- Stops the forward swing of a hanging gong after each hammer blow, without a clank.
- Datum: a 3.3 mm hole in the outer face of an upright steel plate. The plate's top edge is 9 mm above it.
- The gong is a brass disc 75 mm across and 2 mm thick. It hangs from a pivot 11 mm behind the datum and 95 mm above it. At rest its front face is 10 mm behind the datum and its lowest point 22 mm above.
- The gong's centre is 7.5 mm outward from the plate's face.
- Contact must come after 2.2° of forward swing; the hammer itself pushes the gong through 1.7°.
- Free room: 19 mm forward of the datum and 6 mm outward from the plate.
- 4,000 a year, indoors.

Rubber stops the gong quietly, but a soft strip would bend away. I use canvas-faced natural rubber belting 4 mm thick and stand it edge-on to the gong. The 16 mm width then resists bending, which makes it (16/4)² = 16 times as stiff as the same strip lying flat.

The strip is 54 mm long, 46 of it above the hole. That leaves 37 mm free above the plate and overlaps the lower part of the gong by about 24 mm. Its rear edge is 8 mm behind the hole. Mounted with a 2° forward lean, it meets the gong's lower edge at 2.2°. Upright, it would touch at about 1.6°, while the hammer is still pushing.

A steel-rule die cuts outline, 1 mm corners and the 3.3 mm hole in one stroke. A rivet holds the strip, and glue keeps it from turning on that one rivet.

CAD program (build123d, mm):

```python
"""Gong damper. Stiff canvas-faced belting, which the gong meets edge-on once the hammer has let go of it."""

from build123d import *

RIVET_HOLE = 3.3
DAMPER_W = 16
DAMPER_T = 4
DAMPER_UP = 46
DAMPER_DOWN = 8
DAMPER_CORNER = 1

with BuildPart() as damper:
    with BuildSketch() as strip:
        with Locations((-DAMPER_DOWN, 0)):
            Rectangle(DAMPER_DOWN + DAMPER_UP, DAMPER_W, align=(Align.MIN, Align.CENTER))
        fillet(strip.vertices(), DAMPER_CORNER)
        Circle(RIVET_HOLE / 2, mode=Mode.SUBTRACT)
    extrude(amount=DAMPER_T)

result = damper.part
```
